Needed: the nut that holds the stem packing in a silicone valve. Distances run outward from the bottom of the packing bore.

The bore is 8 H7 and 13 mm deep. Three PTFE rings and two O-rings fill it to 9.6 mm. Beyond it, an aluminium flange has an M10x1 thread from 13.3 to 24 mm. A stainless stem, 4.96 mm across, slides through everything with a 9 mm stroke; a nut on the stem comes as close as 30.5 mm.

Glue at 6 bar pushes on the packing, about 18 N. As the rings wear and settle, a fitter must be able to take up the slack with a spanner from outside. The stem must not be scored. 200 valves a year.

Brass C360 turns and threads cleanly, and it is softer than the stainless stem if the two ever touch. I turn and thread the nut on the bar, mill the hexagon, and nickel it with the bore plugged. Nickel plate can be harder than the stem, so the bore stays bare brass.

A 7.9 mm nose enters the packing bore and presses on the last ring. Then comes 8 mm of M10x1 thread, far more than 18 N needs. It starts at 15 mm, 2 mm short of the bore's mouth, and those 2 mm are the take-up as the packing settles.

Outside the flange is a hexagon 8 mm across flats and 4 mm high. It ends at 28 mm, so the stem's own nut still clears it by 2.5 mm when the valve is fully open. The hexagon fits inside the flange's thread, so it can sink into it as the nut takes up the slack.

The bore is 5.2 mm, 0.12 mm clear of the stem all round. Guiding is left to the PTFE rings.

The part in CadQuery (millimetres):

```python
"""Gland nut. z runs outward along the stem; the bottom of the packing bore is at z = 8."""

import math

import cadquery as cq

VALVE_RIGHT = 18
STEM_D = 5
VALVE_PILOT_L = 3
VALVE_PILOT_END = VALVE_RIGHT + VALVE_PILOT_L
PACKING_D, PACKING_X, PACKING_T, PACKING_GAP = 8, 8, 1.8, 2.1
VALVE_FLANGE_END = 32
GLAND_THREAD = 10
GLAND_X = PACKING_X + 3 * PACKING_T + 2 * PACKING_GAP
GLAND_HEX, GLAND_NOSE_END, GLAND_END = 8, VALVE_PILOT_END + 2, VALVE_FLANGE_END + 4
GLAND_EDGE = 0.3


def rod(d, z0, z1):
    return cq.Workplane("XY", origin=(0, 0, z0)).circle(d / 2).extrude(z1 - z0)


nose = rod(PACKING_D - 0.1, GLAND_X, GLAND_NOSE_END).faces("<Z").chamfer(GLAND_EDGE)
thread = rod(GLAND_THREAD, GLAND_NOSE_END, VALVE_FLANGE_END - 1).faces("<Z or >Z").chamfer(GLAND_EDGE)
head = rod(8.6, VALVE_FLANGE_END - 1, GLAND_END).faces(">Z").chamfer(GLAND_EDGE)

flats = (
    cq.Workplane("XY", origin=(0, 0, VALVE_FLANGE_END))
    .circle(GLAND_THREAD)
    .polygon(6, GLAND_HEX / math.cos(math.pi / 6))
    .extrude(GLAND_END - VALVE_FLANGE_END)
)

nut = (
    nose.union(thread)
    .union(head.cut(flats))
    .cut(rod(STEM_D + 0.2, GLAND_X, GLAND_END))
)

result = nut
```
